- Housing round a robot vacuum's suction fan: it collects the air and sends it down through the robot's floor. Datum: fan axis, floor z = 0, y aft; mm.
- Impeller: 60 across, clockwise from above, from z = 33 to 43.4; 16,000 rpm, 5 litres a second, 1,800 Pa.
- Motor: rotor 26 across, below the impeller. Its plate, 46 across, comes up against z = 20 with three 2.9 mm screws at radius 19.5, at 30, 150 and 270°.
- A 2 mm cover is joined on top at z = 44. A lip under it, 1.1 wide, reaches 1.2 down inside the housing's wall, 0.1 clear of it.
- Exhaust: an opening 26 × 35.5 centred at (53, 25.75). A 4 mm foam pad lies on its rim at z = 27 and should be squeezed by a quarter.
- Three rubber grommets at (44, −11), (−49, −7) and (−33, 40), for a 2 mm sheet with 7.5 holes, lower face at z = 30.
- 100,000 a year.

Air leaving the impeller needs a passage that widens steadily. Inside, the wall lies 32.5 mm from the axis at the tongue, 35.5 half way round and 43.5 at the outlet. The outlet is 16 × 12 mm, so 5 litres a second leave at 26 m/s, about half the rim's 50 m/s. At the tongue 2.5 mm remain to the blades, but only 1.5 at their top, where the cover's lip reaches down beside them.

ABS is injection moulded with 2 mm walls. It is stiff enough for 1,800 Pa and can be welded to a cover of the same plastic.

The floor's underside is at z = 30, which leaves the foam 3 of its 4 mm. A port of 23 × 32.5 above it passes the air down.

Below the floor a cup surrounds the rotor with about 2 mm to spare and ends at z = 20. Three bosses merge into its wall and take the motor's screws, so motor and housing stay in line. Three ears, 2 mm thick, sit in the grommets; nothing else stiff touches the robot.

The part in CadQuery (millimetres):

```python
"""Fan scroll."""

import math
import cadquery as cq

DRAFT = 1
BORE_DRAFT = 0.55
WALL, LEAD_IN = 2, 0.3
COVE = WALL / 2
PILOT = 2.4
BOSS = 6.2
FAN_Y = 95
IMPELLER_D = 60
FAN_PLATE = 20
SCROLL_Z = 30
SCROLL_TOP = 44
FAN_MOUNTS = [(44, 84), (-49, 88), (-33, 135)]
FAN_SCREW_R = 19.5
VOLUTE = [IMPELLER_D / 2 + gap for gap in (2.5, 5.5, 13.5)]  # radii at the tongue, half way round and at the outlet
VENT = (26, 35.5)
VENT_X = 53
VENT_AT = (VENT_X, FAN_Y + VOLUTE[2] - VENT[1] / 2)
CUP_R = 16.6


def lean(height, degrees):
    return height * math.tan(math.radians(degrees))


def polar(r, angle):
    return r * math.cos(math.radians(angle)), r * math.sin(math.radians(angle))


def posts(places, d, z0, z1, draft=DRAFT):
    """Round posts, d across at z0 and narrowing toward z1."""
    height = abs(z1 - z0)
    post = cq.Solid.makeCone(
        d / 2, d / 2 - lean(height, draft), height, cq.Vector(0, 0, z0), cq.Vector(0, 0, z1 - z0)
    )
    return cq.Workplane("XY").pushPoints(places).eachpoint(lambda loc: post.moved(loc))


CENTRE = [(0, 0)]
SCREW_ANGLES = (30, 150, 270)
FAN_SCREWS = [polar(FAN_SCREW_R, a) for a in SCREW_ANGLES]
FAN_EARS = [(x, y - FAN_Y) for x, y in FAN_MOUNTS]


def volute(grow):
    """Two half circles that open clockwise from the tongue to a straight outlet, and the hood over the exhaust."""
    tongue, side, back = VOLUTE
    throat, front = back - 16 - grow, back - VENT[1] - grow
    near, far = VENT_X - VENT[0] / 2 - grow, VENT_X + VENT[0] / 2 + grow
    first, second = (tongue + side) / 2 + grow, (side + back) / 2 + grow
    meet = math.sqrt(first**2 - (throat - (tongue - side) / 2) ** 2)
    outline = (
        cq.Workplane("XY")
        .moveTo(meet, throat)
        .threePointArc((first, (tongue - side) / 2), (0, -side - grow))
        .threePointArc((-second, (back - side) / 2), (0, back + grow))
        .lineTo(far, back + grow)
        .lineTo(far, front)
        .lineTo(near, front)
        .lineTo(near, throat)
        .close()
    )
    sketch = cq.Sketch().face(outline.val())
    for corner, r in (
        ((meet, throat), 1.2),
        ((near, throat), 3.5 - grow),
        ((far, back + grow), 6 + grow),
        ((far, front), 6 + grow),
        ((near, front), 6 + grow),
    ):
        sketch = sketch.vertices(cq.selectors.NearestToPointSelector((*corner, 0))).fillet(r).reset()
    return sketch


def cup_outline():
    """The motor's cup and the bosses for its plate, with the corners between them rounded."""
    reach, boss_reach = CUP_R + COVE, BOSS / 2 + COVE
    spread = math.degrees(
        math.acos((reach**2 + FAN_SCREW_R**2 - boss_reach**2) / (2 * reach * FAN_SCREW_R))
    )

    def on_boss(angle, turn):
        (bx, by), (cx, cy) = polar(FAN_SCREW_R, angle), polar(reach, angle + turn)
        k = BOSS / 2 / boss_reach
        return bx + k * (cx - bx), by + k * (cy - by)

    outline = (
        cq.Workplane("XY", origin=(0, 0, FAN_PLATE))
        .moveTo(*polar(CUP_R, -90 + spread))
        .threePointArc(polar(CUP_R, -30), polar(CUP_R, 30 - spread))
    )
    for a in SCREW_ANGLES:
        outline = (
            outline.tangentArcPoint(on_boss(a, -spread), relative=False)
            .tangentArcPoint(on_boss(a, spread), relative=False)
            .tangentArcPoint(polar(CUP_R, a + spread), relative=False)
        )
        if a != SCREW_ANGLES[-1]:
            outline = outline.tangentArcPoint(polar(CUP_R, a + 120 - spread), relative=False)
    return outline.close()


floor = SCROLL_Z + WALL
at_floor = cq.Workplane("XY", origin=(0, 0, floor))
scroll = at_floor.placeSketch(volute(WALL)).extrude(SCROLL_TOP - floor, taper=DRAFT)

# A wall on its plate, with the inside corner between the two rounded
flange = (
    cq.Workplane("XY", origin=(0, 0, SCROLL_Z))
    .rect(200, 200)
    .extrude(WALL)
    .union(scroll)
    .edges(cq.selectors.BoxSelector((-90, -90, floor - 0.1), (90, 90, floor + 0.1)))
    .fillet(COVE)
)
scroll = scroll.union(at_floor.placeSketch(volute(WALL)).extrude(-WALL, taper=DRAFT))
for x, y in FAN_EARS:
    k = 1 - 5 / math.hypot(x, y)
    ear = (
        cq.Workplane("XY", origin=(0, 0, SCROLL_Z))
        .pushPoints([(k * x, k * y)])
        .slot2D(23, 13, math.degrees(math.atan2(y, x)))
        .extrude(SCROLL_TOP - SCROLL_Z)
    )
    scroll = scroll.union(flange.intersect(ear))

chamber = (
    cq.Workplane("XY", origin=(0, 0, SCROLL_TOP))
    .placeSketch(volute(0))
    .extrude(floor - SCROLL_TOP, taper=DRAFT)
    .faces("<Z")
    .edges()
    .fillet(COVE)
)
vent = (
    cq.Workplane("XY", origin=(VENT_X, VENT_AT[1] - FAN_Y, floor))
    .placeSketch(cq.Sketch().rect(VENT[0] - 3, VENT[1] - 3).vertices().fillet(5))
    .extrude(-WALL, taper=DRAFT)
)
ear_holes = cq.Workplane("XY", origin=(0, 0, SCROLL_Z)).pushPoints(FAN_EARS).circle(7.5 / 2).extrude(WALL)
scroll = scroll.cut(chamber).cut(vent).cut(ear_holes)

# The motor's cup and the bosses for its plate
scroll = (
    scroll.union(cup_outline().extrude(SCROLL_Z - FAN_PLATE, taper=-DRAFT))
    .edges(cq.selectors.BoxSelector((-23, -23, SCROLL_Z - 0.1), (23, 23, SCROLL_Z + 0.1), boundingbox=True))
    .fillet(COVE)
)

# Holes with a lead-in chamfer at the mouth
scroll = (
    scroll.cut(posts(FAN_SCREWS, PILOT, FAN_PLATE, SCROLL_Z, BORE_DRAFT))
    .cut(posts(FAN_SCREWS, PILOT + 2 * LEAD_IN, FAN_PLATE, FAN_PLATE + 1.2 * LEAD_IN, 45))
    .cut(posts(CENTRE, 30, floor, FAN_PLATE))
)

result = scroll
```
